A robot's forearm is a cast-iron tube that turns at up to 42 rpm in oil-lubricated taper roller bearings, and this part gives the oil seal a surface to run on. It sits on the tube's 100.02 mm journal, between the front bearing's inner ring and a collar 23 mm further forward, and passes the bearing's preload of about 10 kN into that collar. The rubber lip seal, for a 115 mm shaft, is already in its housing when the tube is pushed in from the front; its lip lies about 10 mm from the bearing, no oil may creep past underneath, and 300 are made a year.

A lip wears a groove into soft iron, and a worn tube would be costly to replace. A separate ring can be hardened and renewed. It is turned from C45 tube, and its track is induction-hardened, then plunge-ground in one holding with the bore, so that the two run true.

The seal meets the ring's bearing end first. A 22° cone therefore rises from 109.5 mm to the full 115 mm over 6.8 mm, so the lip isn't cut or folded. The lip then runs about 3 mm past the cone, on the full diameter.

The bore is 99.98 mm, a press fit of 0.04 mm, and sealant closes the joint to oil. The end face reaches from about 101 to 109.5 mm, but the bearing's inner ring has a 1.5 mm corner and touches it only from 103 mm. That leaves 1,080 mm², so the preload presses it with only 9 MPa.

CAD program (CadQuery, mm):

```python
"""Seal ring. z runs forward along the tube, from the elbow's axis: the end at the bearing is at z = 291, the end at the collar at z = 314."""

import math
import cadquery as cq

EDGE = 0.5
PRESS = 0.02
SEAL_LEAD = 22

CONE_X = 312
TUBE_BEARING_BORE, TUBE_BEARING_WIDTH = 100, 25  # 32920, back to back
TUBE_SEATS = (196, 266)
TUBE_SEAL_BORE = 115
SEAL_RING_X, TUBE_COLLAR = TUBE_SEATS[1] + TUBE_BEARING_WIDTH, CONE_X + 2

outside = TUBE_SEAL_BORE / 2  # the seal's hardened track
inside = (TUBE_BEARING_BORE - PRESS) / 2
shoulder = 109.5 / 2  # the front bearing's shoulder, where the lead-in for the seal begins
lead = (outside - shoulder) / math.tan(math.radians(SEAL_LEAD))

# Half the ring's section, (radius, z)
profile = [
    (shoulder, SEAL_RING_X),
    (outside, SEAL_RING_X + lead),
    (outside, TUBE_COLLAR - EDGE),
    (outside - EDGE, TUBE_COLLAR),
    (inside + EDGE, TUBE_COLLAR),
    (inside, TUBE_COLLAR - EDGE),
    (inside, SEAL_RING_X + EDGE),
    (inside + EDGE, SEAL_RING_X),
]

result = cq.Workplane("XZ").polyline(profile).close().revolve(360, (0, 0, 0), (0, 1, 0))
```
